Please design the main cutting wing of an in-row hoe. It runs just under the surface and cuts weeds between vines.

One end is welded to an upright foot plate that stands fore and aft. Datum is the point where the line of the cutting edge meets the plane of that plate. The plate itself begins 12 mm behind datum. The edge sweeps back 33 degrees from square to the travel, and the wing rises 13 degrees towards its rear. It has to reach 600 mm or more sideways from the plate. Lifters 8 mm thick are welded on top, the last one at the tip, and a 10 mm rib, 36 mm wide at the root, goes under the first 360 mm.

Soil drags with 2.5 kN at mid-length; a stone may bring 5.5 kN. Sand wears the edge all day. The need is 150 a year.

Sweep shortens the reach: the tip lies 755 mm from datum along the edge, which is 633 mm sideways. The wing is a flat bar, 90 mm wide and 8 mm thick.

Its pitch turns part of the stone's push into flat bending: 5.5 kN x cos 33 x sin 13 is about 1.04 kN, and at 377 mm that makes 0.39 kNm. On 960 mm3 this is over 400 MPa at the root before the rib helps. With the rib the root has about 2400 mm3, and the flat bending falls to about 165 MPa. Edgewise, 5.5 kN x cos 33 x cos 13 is about 4.5 kN; at 377 mm that makes 1.7 kNm, or some 160 MPa on the bar's own 10800 mm3. Structural steel with a yield point of 355 MPa would just bear both together, but sand would soon blunt it. 42CrMo4, hardened to 50 HRC after welding, takes the load with plenty in hand and keeps its edge in sand.

The root is cut at a slant, so that the swept and pitched wing meets the upright plate along its whole width. Its front corner is cut off, because the plate starts only 12 mm behind datum and the corner would stand out in front of it.

The edge is bevelled at 30 degrees from above down to a 0.5 mm land, and ground last, after hardening. The outline is laser-cut, with a 6 mm radius at the rear of the tip.

The model, in FreeCAD:

```python
"""Long wing."""

import math
import FreeCAD as App
import Part
from FreeCAD import Vector

WING_W, WING_T, WING_SWEEP, WING_PITCH = 90, 8, 33, 13
WING_BEVEL = 30
WING_LAND = 0.5
LONG_WING_L = 755
WING_NOSE = 12
WING_R = 6
WING_SKEW = WING_W * math.tan(math.radians(WING_SWEEP)) * math.cos(math.radians(WING_PITCH))  # of the end that meets the foot


def corners(bar, points):
    """The bar's upright edges at these points."""
    return [e for e in bar.Edges if any(math.dist((e.CenterOfMass.x, e.CenterOfMass.y), p) < 0.01 for p in points)]


def prism(points, direction):
    """The closed polygon through these points, extruded."""
    return Part.Face(Part.makePolygon(points + points[:1])).extrude(direction)


def wing(outline_points, rounded):
    """A flat bar with its cutting edge along x, bevelled from above."""
    reach = 2 * LONG_WING_L
    bar = prism([Vector(x, y, 0) for x, y in outline_points], Vector(0, 0, WING_T))
    bar = bar.makeFillet(WING_R, corners(bar, rounded))
    x = -reach / 2 - WING_W
    bevel = prism([
        Vector(x, 0, WING_LAND),
        Vector(x, WING_T / math.tan(math.radians(WING_BEVEL)), WING_LAND + WING_T),
        Vector(x, 0, WING_LAND + WING_T),
    ], Vector(reach, 0, 0))
    return bar.cut(bevel)


nose = (-WING_SKEW * WING_NOSE / WING_W, WING_NOSE)
back = (-LONG_WING_L, WING_W)

result = wing([(-2 * WING_NOSE, 0), nose, (-WING_SKEW, WING_W), back, (-LONG_WING_L, 0)], [back])
Part.show(result)
```
